This part ties the two side plates together at the back of a 2.6 kg teaching robot and holds its charge socket. The plates' inner faces are 130 mm apart. Their rear edges are straight and 34 mm long, rounded corners included. From the middle of that edge, each plate has two M3 clearance holes 7.5 mm in from the edge and 6 mm above and below the middle; screws come from outside.

The socket has an M8 × 0.75 neck 5.5 mm long, a body of 11 mm diameter behind the panel and a 2 mm nut in front. It must be reachable from behind the robot.

Pupils will pick the robot up by this part, so allow 25 N in the middle, in any direction. Two gear motors just in front of it give off warm air that should get out. Indoor use; 1,000 a year.

A shallow channel does this job: a web across the back and a flange against each side plate. It is cut from 2 mm 5052 by laser and bent twice. It stands 30 mm high, within the 34 mm edge, and its 12.5 mm flanges carry M3 clinch nuts for the screws from outside.

Six slots, 5 mm wide, let the motors' air out. They are also the weak section. A pull of 25 N straight back bends the web with 12.5 N × 58 mm = 725 N mm where the slots begin. There 15 mm of the height is left, 2 mm thick, so the stress is 73 MPa, under half of what 5052-H32 yields at.

The socket's hole is 8.2 mm, 50 mm from the middle and clear of the flange. With 2 mm of sheet and a 2 mm nut, 1.5 mm of the neck is spare. The hole is repeated on the other side, so the member fits with either edge up.

The model, in build123d:

```python
"""Rear member."""

from math import atan2, cos, degrees, dist, radians, sin
from build123d import *

SIDES = (1, -1)  # left, right
FRAME_T = 2
CLINCH_HOLE = 4.2
INNER_X = 65
REAR_H = 30
REAR_FLANGE = 12.5
REAR_SCREWS = [(-7.5, -6), (-7.5, 6)]
JACK_X = 50
JACK_THREAD = 8


def polar(r, angle, centre=(0, 0)):
    return centre[0] + r * cos(radians(angle)), centre[1] + r * sin(radians(angle))


def heading(a, b):
    return degrees(atan2(b[1] - a[1], b[0] - a[0]))


def side(x):
    """The plane at x, drawn in (y, z)."""
    return Plane.YZ.offset(x)


def front(y):
    """The plane at y, drawn in (x, z)."""
    return Plane.XZ.offset(-y)


def outline(plane, corners):
    """A polygon of (u, v) or (u, v, radius) corners."""
    points = [c[:2] for c in corners]
    if sum(a[0] * b[1] - a[1] * b[0] for a, b in zip(points, points[1:] + points[:1])) < 0:
        points.reverse()
    with BuildSketch(plane) as sketch:
        Polygon(*points, align=None)
        for u, v, r in (c for c in corners if len(c) > 2):
            fillet(sketch.vertices().sort_by_distance((u, v, 0))[0], r)
    return sketch.sketch


def strip(plane, points, t):
    """The section of a bent sheet: points run along one face, and the metal lies t to their left."""
    ways = [heading(a, b) for a, b in zip(points, points[1:])]
    near, far = [], []
    for point, before, after in zip(points, ways[:1] + ways, ways + ways[-1:]):
        turn = (after - before + 180) % 360 - 180
        radii = [(), ()] if abs(turn) < 1e-6 else [(2 * abs(t),), (abs(t),)][::1 if turn * t > 0 else -1]
        near.append((*point, *radii[0]))
        far.append((*polar(t / cos(radians(turn / 2)), before + turn / 2 + 90, point), *radii[1]))
    return outline(plane, near + far[::-1])


def circles(plane, points, d):
    with BuildSketch(plane) as sketch:
        with Locations(*points):
            Circle(d / 2)
    return sketch.sketch


def slots(plane, ends, w):
    """Round-ended slots, each between two centres."""
    with BuildSketch(plane) as sketch:
        for a, b in ends:
            with Locations(((a[0] + b[0]) / 2, (a[1] + b[1]) / 2)):
                SlotCenterToCenter(dist(a, b), w, rotation=heading(a, b))
    return sketch.sketch


def both(points):
    """Each (x, v) point on the left and on the right."""
    return [(s * x, v) for s in SIDES for x, v in points]


CUT = dict(both=True, mode=Mode.SUBTRACT)

with BuildPart() as member:
    extrude(strip(Plane.XY, [(INNER_X, -REAR_FLANGE), (INNER_X, 0), (-INNER_X, 0), (-INNER_X, -REAR_FLANGE)], FRAME_T), REAR_H / 2, both=True)
    extrude(circles(side(0), REAR_SCREWS, CLINCH_HOLE), INNER_X, **CUT)
    extrude(slots(front(0), [[(s * 7, z), (s * 39, z)] for s in SIDES for z in (-8.5, 0, 8.5)], 5), FRAME_T, **CUT)
    extrude(circles(front(0), both([(JACK_X, 0)]), JACK_THREAD + 0.2), FRAME_T, **CUT)  # the charge socket fits with either edge up

result = member.part
```
